- In a drone's body, this ties the outer ends of two landing-gear beams, which lie under the lower frame plate, to the upper plate. It should also stop rain that blows in through the vents beside it.
- Datum: the body's centre, x toward the side, y fore and aft.
- Plates: 36 mm apart. Holes of 3.4 mm in both, and M3 threads in the beams below, at x = 167, y = ±15.5.
- Vents: six slots in the side wall, together 37.5 mm wide and 20 mm high at mid height, the wall's inner face at x = 174.5. Each slot is 2.5 mm wide and the wall 2 mm thick. At x = 171 the wall's sides stand at y = ±28, and farther apart toward the body's centre.
- A notch in the lower plate, 16 mm wide and centred on y = 0, starts at x = 171; water drains there, so keep it open.
- A radio ends at x = 150.
- Load, landing on one end of a skid: about 1.1 kN push at one hole and 0.95 kN pull at the other.
- 120 a year.

Push and pull both run between the plates, so a solid block with a bolt through each hole is the direct answer. The bolts take the pull: 950 N on an M3 is about 190 MPa. The block takes the push.

It is milled from 6061 to 36 mm high, exactly the gap, so that tightening the bolts doesn't bow the plates. The holes are 3.4 mm, right through at y = ±15.5.

Thickness comes from the drain notch. The holes are at x = 167 and the notch starts at 171, so half the thickness can be 4 mm. At 8 mm the outer face ends level with the notch, and 2.3 mm of metal is left beside each hole.

The width is 51 mm, which overlaps the vents by almost 7 mm at each end. For rain that comes straight in, 44 mm would do, but drops can slant in through the outermost slots at up to 51°, and for them 44 mm is 3 mm too short at each end. With the block's 3 mm corners, the steepest slant needs 50.2 mm. At 51 mm, about 3 mm is left for air between each end and the wall.

The rain hits the face and runs down the 3.5 mm gap behind the wall; what falls at the notch leaves there. But the notch is 16 mm wide under 37.5 mm of vents, and water beside it could run round the block's ends. So a bead of silicone 3 mm high on the lower plate joins each end to the wall, and the water finds the notch. The bead is laid at assembly, just before the upper plate goes on, and is of the neutral-curing kind, which doesn't attack the metal round it.

The model, in FreeCAD:

```python
"""Leg block."""

import FreeCAD as App
import Part
from FreeCAD import Vector

BOTH = (1, -1)
CLEAR = {2.2: 2.6, 2.5: 2.9, 2.9: 3.4, 3: 3.4, 4: 4.5, 5: 5.5}
FRAME_GAP = 36
BEAM_T = 6
BEAM_GAP = 25
LEG_BLOCK_T = 8
LEG_BLOCK_W = 51  # stops the drops that slant in most steeply through the outermost vents


def block(x0, x1, y0, y1, z0, z1, radius):
    """A box between its limits, its upright edges rounded."""
    box = Part.makeBox(x1 - x0, y1 - y0, z1 - z0, Vector(x0, y0, z0))
    upright = [e for e in box.Edges if e.BoundBox.ZLength > (z1 - z0) / 2]
    return box.makeFillet(radius, upright)


BEAM_Y = (BEAM_GAP + BEAM_T) / 2


def make_leg_block():
    """Ties the beams' ends to the upper plate, and shields the inside from rain at the side vents.

    At assembly, a bead of silicone on the lower plate joins each end to the wall.
    The origin is midway between the holes, on top of the lower plate: x = 167, y = 0 from the body's centre.
    """
    leg_block = block(-LEG_BLOCK_T / 2, LEG_BLOCK_T / 2, -LEG_BLOCK_W / 2, LEG_BLOCK_W / 2, 0, FRAME_GAP, 3)
    holes = [Part.makeCylinder(CLEAR[3] / 2, FRAME_GAP, Vector(0, side * BEAM_Y, 0)) for side in BOTH]
    return leg_block.cut(holes)


result = make_leg_block()
Part.show(result)
```
